Each motor of a quadcopter sits on a plate that is clamped to a round arm tube at two places, 66 mm apart. Please design one piece that serves both above and below the tube at all of them; that makes 4,800 a year.

From the tube's axis: the tube is 20 mm across with a wall of only 0.8 mm. Two M3 × 35 bolts pass 13 mm either side of it, through the 2 mm motor plate, both pieces and a 4 mm locknut. The flat outer face may therefore lie at most 14.5 mm from the axis. At one place on each arm, a 3 mm dowel on the centreline passes through plate, clamp and tube wall; it should be held firmly here. The motor lifts 32 N, and its 0.78 N·m of torque puts about 12 N sideways on each place.

With 4,800 a year, a single shape matters more than the last gram, so all the halves are alike, including the dowel hole that only some of them use. The loads are small. The thin tube is the risk: the half is bored to the tube's own 20 mm, so that it bears nearly all round instead of pinching, and stops 0.3 mm short of the middle. A pair thus has 0.6 mm to close.

I mill it from 6061-T6, 32 mm wide and 6 mm thick. The outer face lies 13.5 mm from the axis, which leaves 3.5 mm over the tube for the pressed dowel. Plate, two halves and nut add up to 33 mm, so the 35 mm bolt passes right through the nut. The 3.2 mm bolt holes keep 1.4 mm of metal on the tube's side and on the outside.

The model, in build123d:

```python
"""Clamp half. The tube runs along z."""

from build123d import *

DOWEL_D = 3
LEAD_IN = 0.3
TUBE_D = 20
CLAMP_W = 32
CLAMP_T = 6
CLAMP_H = 13.5
CLAMP_GAP = 0.6
CLAMP_BOLT = 13
CLAMP_R = 1
HUB_HOLE = 3.2


def clamp_outline():
    with BuildSketch() as outline:
        with Locations((0, CLAMP_GAP / 2)):
            Rectangle(CLAMP_W, CLAMP_H - CLAMP_GAP / 2, align=(Align.CENTER, Align.MIN))
        fillet(outline.vertices().group_by(Axis.Y)[-1], CLAMP_R)
        Circle(TUBE_D / 2, mode=Mode.SUBTRACT)
    return outline.sketch


with BuildPart() as clamp:
    extrude(clamp_outline(), amount=CLAMP_T / 2, both=True)
    with Locations(*[Location((x, CLAMP_H, 0), (-90, 0, 0)) for x in (-CLAMP_BOLT, CLAMP_BOLT)]):
        Hole(HUB_HOLE / 2, CLAMP_H)
    with Locations(Location((0, CLAMP_H, 0), (-90, 0, 0))):
        CounterSinkHole(DOWEL_D / 2, DOWEL_D / 2 + LEAD_IN, CLAMP_H, 90)

result = clamp.part
```
